Floor of a machine bay, under a wash tank and a drain. 40 a year.
- Opening: 560 wide, 1,320 deep. Its long sides are rails with an 8 mm T-slot, 20 below the deck's top. Datum: the opening's front left corner.
- Tank: centre 250 right, 615 back; about 1 kN full; base 470 across. Four M8 studs on a 400 circle, the first at 30° (anticlockwise from right).
- Below the tank, and drawn out downward: outlet at the centre, 44 across; heater head, 58 across, at radius 188, 75°; fittings up to 22 across at radius 188, 5° and 255°, and radius 148, 345° and 325°.
- Drain ring: centre 250 right, 220 back; bore 116; M5 threads from below on a 130 circle, the first at 70°. Its loose funnel is 115 across above the deck and 103 below, and needs a seat.
- Warm wash water and resin drips.

Wash water rules out painted steel, which would rust at the first scratch, so this is 3 mm 304 sheet, laser cut, folded and passivated. All the holes come with the cut.

A flat sheet would sag under the tank, so all four edges fold down 34 mm. The long returns take three M6 screws each into the rails' slots. The middle pair stands 45 mm behind the tank's centre and carries most of its 1 kN, about 500 N a screw. The deck is 558 mm wide in its 560 mm opening, so it can be lowered in; shims fill the far side.

The heater and outlet get 70 mm holes and the small fittings 36 mm, so each can be drawn out without lifting the tank. The drain hole is 106 mm: the funnel's 103 mm part passes, and its 115 mm shoulder rests on the edge.

The part in FreeCAD (millimetres):

```python
"""Bay deck. The origin is the middle of its top, with z up; the opening's front left corner is at (-279, -660, 0)."""

import FreeCAD as App
import Part
from FreeCAD import Vector
from math import cos, radians, sin

RIGHT = Vector(1, 0, 0)
LEFT = Vector(-1, 0, 0)
BACK = Vector(0, 1, 0)
FRONT = Vector(0, -1, 0)
UP = Vector(0, 0, 1)


def polar(r, angle):
    return Vector(r * cos(radians(angle)), r * sin(radians(angle)), 0)


def bolt_circle(d, count=4, start=45):
    return [polar(d / 2, start + 360 * k / count) for k in range(count)]


CLEAR = {3: 3.4, 4: 4.5, 5: 5.5, 6: 6.6, 8: 9, 10: 11}  # ISO 273, medium
CELL = 40
HALF = CELL / 2
DEPTH = 1400
POST_X = (20, 620, 1180, 1780)
MID_Y = DEPTH / 2
SPAN = DEPTH - 2 * CELL
WIDE = 560  # opening
BAY_X = tuple((a + b) / 2 for a, b in zip(POST_X, POST_X[1:]))
DOOR_GAP = 3
DECK_RETURN, PANEL_SCREW_IN, PANEL_HOLE = 34, 90, 7
PANEL_PLAY = 2
HEAD_X, HEAD_Y = 290, 110
TRAVEL_BACK = 150
RING_AT, RING, RING_SCREWS, RING_TURN = Vector(HEAD_X, HEAD_Y + TRAVEL_BACK, 0), (116, 144, 30), bolt_circle(130), 25
WASH_TANK_AT = Vector(HEAD_X, 655, 0)
TANK_AT = {"wash": WASH_TANK_AT}
TANK_TURN = {"wash": -15}  # each tank's turn about its centre, in degrees anticlockwise
JACKET_R = 188
PROBE_R = 148
HEATER_AT = Vector(0, JACKET_R, 0)
BASE_PORTS = {
    "Jacket probe": polar(JACKET_R, 20),
    "Drain cock": Vector(0, -JACKET_R, 0),
    "Level probe": Vector(PROBE_R, 0, 0),
    "Temperature probe": polar(PROBE_R, -20),
}
LEGS = bolt_circle(400)


def holes(shape, points, d, depth, normal=UP):
    drills = [Part.makeCylinder(d / 2, depth, p, normal * -1) for p in points]
    return shape.cut(Part.makeCompound(drills))


DECKS = {  # opening, thickness
    "Bay deck": (WIDE, SPAN, 3),
}


def tray_size(name):
    """Width, height, depth and thickness of a deck. Its side returns lie on the frame."""
    return DECKS[name][0] - PANEL_PLAY, DECKS[name][1] - DOOR_GAP, DECK_RETURN, DECKS[name][2]


def return_section(way, start, edge, depth, t):
    """A bend of inner radius t and its return, for a face whose outside is at v = 0 and whose edge is at u = edge."""
    def point(u, v):
        return start + way * u + UP * v

    def on_bend(r, angle):
        return point(edge - 2 * t + r * cos(radians(angle)), -2 * t + r * sin(radians(angle)))

    outer = Part.Arc(on_bend(2 * t, 90), on_bend(2 * t, 45), on_bend(2 * t, 0)).toShape()
    inner = Part.Arc(on_bend(t, 0), on_bend(t, 45), on_bend(t, 90)).toShape()
    sides = Part.makePolygon([on_bend(2 * t, 0), point(edge, -depth), point(edge - t, -depth), on_bend(t, 0)])
    end = Part.makeLine(on_bend(t, 90), on_bend(2 * t, 90))
    return Part.Face(Part.Wire([outer] + sides.Edges + [inner, end]))


def tray(name):
    """A sheet with four returns; its outside is z = 0 and faces +z."""
    w, h, depth, t = tray_size(name)
    sheet = Part.makeBox(w - 4 * t, h - 4 * t, t, Vector(-w / 2 + 2 * t, -h / 2 + 2 * t, -t))
    returns = []
    for way, across, along in ((RIGHT, w, h), (LEFT, w, h), (BACK, h, w), (FRONT, h, w)):
        run = way.cross(UP) * (along - 4 * t)
        returns.append(return_section(way, run * -0.5, across / 2, depth, t).extrude(run))
    return sheet.multiFuse(returns).removeSplitter()


def panel_screws(name, side):
    w, h, _, t = tray_size(name)
    reach = (h + DOOR_GAP) / 2 - PANEL_SCREW_IN
    return [Vector(side * (w / 2 - t), y, -HALF) for y in (-reach, 0, reach)]


def panel(name):
    t = tray_size(name)[3]
    sheet = tray(name)
    sheet = holes(sheet, panel_screws(name, -1), PANEL_HOLE, t, RIGHT)
    return holes(sheet, panel_screws(name, 1), PANEL_HOLE, t, LEFT)


def in_bay(k, points):
    """Places on the deck or floor of a bay, from points of the machine's plan."""
    return [p + Vector(PANEL_PLAY / 2 - BAY_X[k], -MID_Y, 0) for p in points]


def turned(centre, angle, points):
    place = App.Placement(centre, App.Rotation(UP, angle))
    return [place.multVec(p) for p in points]


def under_tank(name, points):
    """Points of a tank in the machine's plan."""
    return turned(TANK_AT[name], TANK_TURN[name], points)


def tank_holes(shape, bay, name, t):
    """For a tank's feet and outlet; its heater and probes are drawn out downward through the others."""
    for d, points in ((10, LEGS), (70, [Vector(0, 0, 0), HEATER_AT]), (36, BASE_PORTS.values())):
        shape = holes(shape, in_bay(bay, under_tank(name, points)), d, t)
    return shape


t = DECKS["Bay deck"][2]
deck = panel("Bay deck")
deck = holes(deck, in_bay(0, [RING_AT]), RING[0] - 10, t)
deck = holes(deck, in_bay(0, turned(RING_AT, RING_TURN, RING_SCREWS)), CLEAR[5], t)
deck = tank_holes(deck, 0, "wash", t)

result = deck
Part.show(result)
```
